Each free-running front wheel of a small robot vehicle turns on a fixed axle that screws into the steering knuckle. Measure z outward from the wheel's middle plane.

- Knuckle: flat face at z = -37, with an M12 thread 16 mm deep.
- Two 6201 bearings, 12 mm bore, at z = -20 to -10 and 10 to 20, with a spacer between their inner rings. A shoulder may touch the inner ring up to 18.4 mm diameter.
- Outside: a 2.5 mm washer and an M12 lock nut 14.4 mm high.
- Nothing may stand past the tyre's side, z = 45.
- Load: 700 N upward at the middle plane, with 70 N sideways at the tyre's foot, 135 mm below.
- Must be tightened with a common spanner.
- Wet paving; 200 a year.

Turning from 22 mm hexagon bar leaves the spanner head as bar stock, 9 mm thick against the knuckle, so no milling is needed. An 18 mm collar then carries the inner ring without touching the outer.

The 12 mm journal is worst loaded at that collar: (700 x 20 + 70 x 135) / 170 mm³ = 138 MPa. C45 takes that with room to spare.

At the knuckle the moment reaches 35 N m. The thread's 9.4 mm relief should not bend, so the head must stay clamped. Tightened to 12 kN, the relief carries 173 MPa, and the seat stays shut up to about 43 N m.

The outer end runs to z = 39, enough for washer and nut and still inside the tyre. A centre hole there supports the bar on the tailstock. Zinc keeps off rust.

CAD program (OpenSCAD, mm):

```openscad
// Stub axle.

$fn = 96;

CENTRE = [1.45, 2.5];  // centre hole of 60 degrees: radius, depth
TRACK = 550;
HUB_HALF = 20;
KINGPIN_Y = 203;
WEB_IN = 19;
WEB_OUT = 35;
STUB_ROOT = KINGPIN_Y + WEB_OUT - TRACK / 2;  // from the wheel's middle plane

// The corners [r, z] of a turned profile; a third number breaks that corner by so much.
function chamfered(profile) =
    let (n = len(profile))
    [for (i = [0 : n - 1])
        let (p = profile[i], here = [p[0], p[1]])
        each (len(p) > 2
            ? [for (q = [profile[(i + n - 1) % n], profile[(i + 1) % n]])
                let (way = [q[0], q[1]] - here)
                here + way / norm(way) * p[2]]
            : [p])];

// Revolves a profile about z.
module turn(profile) {
    rotate_extrude()
        polygon(chamfered(profile));
}

module hexagon(across, low, high) {
    translate([0, 0, low])
        cylinder(r = across / 2 / cos(30), h = high - low, $fn = 6);
}

STUB_HEX = 22;
STUB_THREAD = WEB_OUT - WEB_IN - 0.5;
STUB_END = HUB_HALF + 19;
STUB_PROFILE = [
    [0, STUB_ROOT - STUB_THREAD],
    [6, STUB_ROOT - STUB_THREAD, 1.2],
    [6, STUB_ROOT - 3],
    [4.7, STUB_ROOT - 3],
    [4.7, STUB_ROOT],
    [13, STUB_ROOT],
    [13, STUB_ROOT + 9],
    [9, STUB_ROOT + 9],
    [9, -HUB_HALF, 0.4],
    [6, -HUB_HALF],
    [6, STUB_END, 1.2],
    [CENTRE[0], STUB_END],
    [0, STUB_END - CENTRE[1]]
];

intersection() {
    turn(STUB_PROFILE);
    hexagon(STUB_HEX, -60, 60);
}
```
